- The turning piece of a desktop robot arm: a pan servo turns it, and it carries the servo that lifts the arm.
- Datum: the pan axis at the arm's foot; z up, x forward.
- Pan servo: horns 20 in diameter, four M3 on a 14 circle, faces at z = 66.3 (driven) and 28.9 (idler, which can move 0.5 outward). Swing ±110°.
- Fixed parts below reach z = 19. Beside the pan servo they reach 32 from the axis, up to 140° to either side.
- Behind the axis a fixed tower stands up to z = 72.5. Its front, at x = -16, is 19 wide, and it widens to 35 at x = -24. From x = -34 back, cheeks round it make it 44 wide, up to z = 71.5.
- Lift servo: axis along y at x = 30.6, z = 119. Its case, 24.7 (x) x 32 (y), runs down to z = 83.9. Its plugs leave on the left at z = 103.6.
- A sleeve, 25.1 x 40.4 inside and 29 long, slides down over servo and seat to z = 73.6. Four 2 mm screws go through sleeve and seat into the servo, at x = 20.35 and 40.85: two on the right at z = 90, two on the left at z = 86.2.
- Five flat servo leads and a camera lead pass on the left.
- Load: 2.9 N m at the lift servo's stall.
- 400 a year, indoors.

The piece must grip two horns, pass round fixed parts and hold a servo above. That makes a C: two cheeks joined by a column in front.

- The cheeks are 37.7 mm apart, 0.3 mm more than the horns, so the piece slides on from the front. The lower cheek starts at z = 19.6, just clear of the fixed parts.
- The column's inner face is at x = 35, outside the 32 mm that it has to pass.
- If the flanks ran out to the column from the cheeks' full width of 23 mm, both cheeks would pass the tower's front edges at 110° by only 0.1 mm, too little between printed pieces. So each flank is drawn in by 0.5 mm at x = 14, which leaves 0.55 mm.
- The column is 11 mm thick and up to 42 mm wide. At its small holes 2.9 N m gives 2,900 / 600 = 4.8 MPa in the solid section, well within PLA.
- On top, two 3.8 mm cheeks take the lift servo's tail. The sleeve closes round them.
- An open guide and a clip on the left hold the leads, which go in sideways.

I print it on the column's front, so that the column bends along the layers. The upper cheek bends across them. Just behind the lift servo's seat it is 7.3 mm thick and 22 mm wide: even if it took the whole moment, that is 2,900 / 195 = 15 MPa, against some 25 MPa that PLA holds between layers.

The seat then hangs 3 mm above the bed, and the guide and the clip hang beside the column, so all three are printed on support.

The part in CadQuery (millimetres):

```python
"""Shoulder."""

import math
import cadquery as cq

SIDES = (-1, 1)
THROUGH = 150  # a cut that is longer than its way through any piece
SHOULDER_OUT, SHOULDER_UP = 30.6, 119
PLAY = 0.2
M2_CLEAR = 2.3
M3_CLEAR, M3_HEAD = 3.4, 6
PIN_HOLE = 2  # of the column's blind diamond holes, from centre to corner
LEAD_IN = 0.6
SERVO_NOSE = 10.1
SERVO_TAIL = 35.1
SERVO_W = 24.7
SERVO_H = 32
STRIP_W = 14
STRIP_H = 35
LUG_PITCH = 20.5
LUG_FRONT = 29
LUG_BACK = 32.8
LUG_DEPTH = 6
SOCKET_PITCH = 9.8
HORN_D = 20
HORN_FACE = 18.7
HORN_CIRCLE = 14
HORN_FLOOR = 3.6
FORK_PLAY = 0.3  # by which a fork is wider than the horns; its screws then draw the idler out to the cheek
IDLER_FACE = HORN_FACE + FORK_PLAY
CRADLE_D, CRADLE_H = (HORN_D + 0.3, 24), 0.8  # an arc inside each cheek, which stops the horn under its screw holes
CRADLE_SPREAD = math.radians(55)
POCKET_W, POCKET_H, POCKET_END = SERVO_W + 2 * PLAY, SERVO_H + 2 * PLAY, SERVO_TAIL + PLAY
NOTCH_END = 21  # the way for the leads, from the output axis
FORK_CENTRE_HOLE = 3
LUG_R = (HORN_CIRCLE + M3_HEAD) / 2 + 1.5  # of a round cheek, with a wall outside its counterbores
PAN_SERVO_Z = 47.6
YOKE = [(14, LUG_R - 0.5), (36, 21), (41, 21), (46, 16)]  # one half in plan, drawn in at its first point to pass the tower's front edges
YOKE_LUG = 12  # x at which the full width of the round cheeks ends
YOKE_Z, YOKE_CAP, COLUMN_X, COLUMN_CHIN, YOKE_GUSSET = 19.6, 76, 35, 9, (21, 60.4)
COLUMN_HOLES, COLUMN_HOLE_Y, COLUMN_EDGE = (38, 64), 10.5, 3
YOKE_FLUTE, YOKE_FLUTES = 1.2, (2, 5, 8, 11)
TONGUE_H = 40
SLEEVE_FROM = 16.4
SLEEVE_L = 29
SLEEVE_END = SLEEVE_FROM + SLEEVE_L
WIRE_D = 1.4
USB_LEAD_D = 3.2
GUIDE_L = 8
GUIDE_W = 5.4
GUIDE_PLAY = 1
GUIDE_WALL = 2
GUIDE_MOUTH = 2.4
GUIDE_LEADS = 5
GUIDE_X, GUIDE_Z = 39.8, 64
LEAD_CLIP = 6
LEAD_CLIP_OUT = 2.4
LEAD_CLIP_MOUTH = 2.6
LEAD_CLIP_X = 41


def both(width):
    return -width / 2, width / 2


def mirrored(half):
    """A whole outline from its half on the positive side of the second coordinate."""
    return [*half, *[(u, -v) for u, v in reversed(half)]]


SHOULDER_SERVO = cq.Location(cq.Plane((SHOULDER_OUT, 0, SHOULDER_UP), (0, 0, 1), (0, -1, 0)))


def block(xs, ys, zs):
    size = [b - a for a, b in (xs, ys, zs)]
    return cq.Workplane("XY", origin=(xs[0], ys[0], zs[0])).box(*size, centered=False)


def profile(points, width):
    """A prism from its outline in x and z, centred on y = 0."""
    return cq.Workplane("XZ").polyline(points).close().extrude(width / 2, both=True)


def lead_clip():
    """An open clip whose mouth is narrower than the lead that it grips."""
    section = (
        cq.Sketch()
        .push([(LEAD_CLIP_OUT - 0.5, 0)])
        .rect(LEAD_CLIP + 1, LEAD_CLIP)
        .reset()
        .vertices()
        .fillet(1)
        .reset()
        .push([(LEAD_CLIP_OUT, 0)])
        .circle(USB_LEAD_D / 2, mode="s")
        .reset()
        .push([(LEAD_CLIP_OUT + LEAD_CLIP / 2, 0)])
        .rect(LEAD_CLIP, LEAD_CLIP_MOUTH, mode="s")
        .reset()
    )
    seat = cq.Plane((LEAD_CLIP_X, YOKE[1][1] + GUIDE_W + GUIDE_WALL, GUIDE_Z), (0, 1, 0), (0, 0, 1))
    return cq.Workplane(seat).placeSketch(section).extrude(LEAD_CLIP / 2, both=True)


def lead_guide():
    """An open channel on a flank, its mouth toward -x. Each flat lead goes in edgewise and then lies across the mouth, so no plug has to pass."""
    depth = GUIDE_LEADS * WIRE_D + GUIDE_PLAY
    section = (
        cq.Sketch()
        .rect(depth + 2 * GUIDE_WALL, GUIDE_W + 2 * GUIDE_WALL)
        .vertices()
        .fillet(GUIDE_WALL)
        .reset()
        .rect(depth, GUIDE_W, mode="s")
        .push([(-depth, 0)])
        .rect(2 * depth, GUIDE_MOUTH, mode="s")
        .reset()
    )
    return (
        cq.Workplane("XY", origin=(GUIDE_X, YOKE[1][1] + GUIDE_W / 2, GUIDE_Z))
        .placeSketch(section)
        .extrude(GUIDE_L / 2, both=True)
    )


def tongue():
    """Two cheeks round a servo's tail, over which a sleeve slides."""
    # the room of a servo that slides in tail first, with a lead-in where the pocket opens
    pocket = [
        (-POCKET_END, POCKET_H / 2),
        (-SLEEVE_FROM - LEAD_IN, POCKET_H / 2),
        (-SLEEVE_FROM, POCKET_H / 2 + LEAD_IN),
        (SERVO_NOSE, POCKET_H / 2 + LEAD_IN),
    ]
    front_screws = [(-LUG_FRONT, s * LUG_PITCH / 2) for s in SIDES]
    back_screws = [(-LUG_BACK, s * LUG_PITCH / 2) for s in SIDES]
    return (
        block((-SLEEVE_END, -SLEEVE_FROM), both(SERVO_W), both(TONGUE_H))
        .cut(profile(mirrored(pocket), POCKET_W))
        .cut(block((-POCKET_END, SERVO_NOSE), both(STRIP_W + 2 * PLAY), both(STRIP_H + 2 * PLAY)))
        # the way for both plugs and their leads, on the idler's side
        .cut(block((-NOTCH_END, -HORN_D / 2), both(2 * SOCKET_PITCH + PLAY), (-SERVO_H, 0)))
        .cut(cq.Workplane("XY").pushPoints(front_screws).circle(M2_CLEAR / 2).extrude(TONGUE_H))
        .cut(cq.Workplane("XY").pushPoints(back_screws).circle(M2_CLEAR / 2).extrude(-TONGUE_H))
    )


def horn_cradle():
    """The arc that stops and centres a horn which slides in along +x."""
    inner, outer = CRADLE_D[0] / 2, CRADLE_D[1] / 2
    c, s = math.cos(CRADLE_SPREAD), math.sin(CRADLE_SPREAD)
    return (
        cq.Workplane("XY")
        .moveTo(inner * c, -inner * s)
        .threePointArc((inner, 0), (inner * c, inner * s))
        .lineTo(outer * c, outer * s)
        .threePointArc((outer, 0), (outer * c, -outer * s))
        .close()
        .extrude(CRADLE_H)
    )


low, high, top, front = PAN_SERVO_Z - IDLER_FACE, PAN_SERVO_Z + HORN_FACE, SHOULDER_UP - SLEEVE_END, YOKE[-1][0]
tip = -LUG_R - 1

# column and round cheeks
part = (
    cq.Workplane("XY", origin=(0, 0, YOKE_Z))
    .polyline(mirrored([(0, LUG_R), (YOKE_LUG, LUG_R), *YOKE]))
    .close()
    .extrude(top - YOKE_Z)
    .edges("|Z")
    .filter(lambda e: e.Center().x > COLUMN_X)
    .fillet(COLUMN_EDGE)
)
part = part.union(cq.Workplane("XY", origin=(0, 0, YOKE_Z)).circle(LUG_R).extrude(YOKE_CAP - YOKE_Z))
part = part.union(block((0, YOKE_LUG), both(2 * LUG_R), (top, YOKE_CAP)))

flutes = (
    cq.Workplane("XY", origin=(0, 0, high))
    .pushPoints([(x, s * LUG_R) for x in YOKE_FLUTES for s in SIDES])
    .polygon(4, YOKE_FLUTE)
    .extrude(YOKE_CAP - high)
)
part = part.cut(flutes)

# the fork's gap, with a lead-in at the rim of both cheeks
gap = [
    (tip, low - LEAD_IN),
    (-LUG_R, low - LEAD_IN),
    (2 * LEAD_IN - LUG_R, low),
    (COLUMN_X, low),
    (COLUMN_X, YOKE_GUSSET[1]),
    (YOKE_GUSSET[0], high),
    (2 * LEAD_IN - LUG_R, high),
    (-LUG_R, high + LEAD_IN),
    (tip, high + LEAD_IN),
]
part = part.cut(profile(gap, THROUGH))
part = part.cut(profile([(front - COLUMN_CHIN, YOKE_Z), (front, YOKE_Z), (front, YOKE_Z + COLUMN_CHIN)], THROUGH))

pin_holes = (
    cq.Workplane("YZ", origin=(front - LUG_DEPTH, 0, 0))
    .pushPoints([(s * COLUMN_HOLE_Y, z) for s in SIDES for z in COLUMN_HOLES])
    .polygon(4, 2 * PIN_HOLE)
    .extrude(LUG_DEPTH)
)
part = part.cut(pin_holes)

part = part.union(cq.Workplane(obj=tongue().val().moved(SHOULDER_SERVO)))

cradle = horn_cradle()
part = part.union(cradle.translate((0, 0, high - CRADLE_H))).union(cradle.translate((0, 0, low)))

# four sunk screws into each horn
part = (
    part.copyWorkplane(cq.Workplane("XY", origin=(0, 0, YOKE_CAP)))
    .polarArray(HORN_CIRCLE / 2, 45, 360, 4)
    .cboreHole(M3_CLEAR, M3_HEAD, YOKE_CAP - high - HORN_FLOOR, YOKE_CAP - high)
)
part = (
    part.copyWorkplane(cq.Workplane(cq.Plane((0, 0, YOKE_Z), (1, 0, 0), (0, 0, -1))))
    .polarArray(HORN_CIRCLE / 2, 45, 360, 4)
    .cboreHole(M3_CLEAR, M3_HEAD, low - YOKE_Z - HORN_FLOOR, low - YOKE_Z)
)
part = (
    part.copyWorkplane(cq.Workplane("XY", origin=(0, 0, YOKE_CAP)))
    .pushPoints([(0, 0)])
    .hole(FORK_CENTRE_HOLE, YOKE_CAP - high)
)

part = part.union(lead_guide()).union(lead_clip())

result = part
```
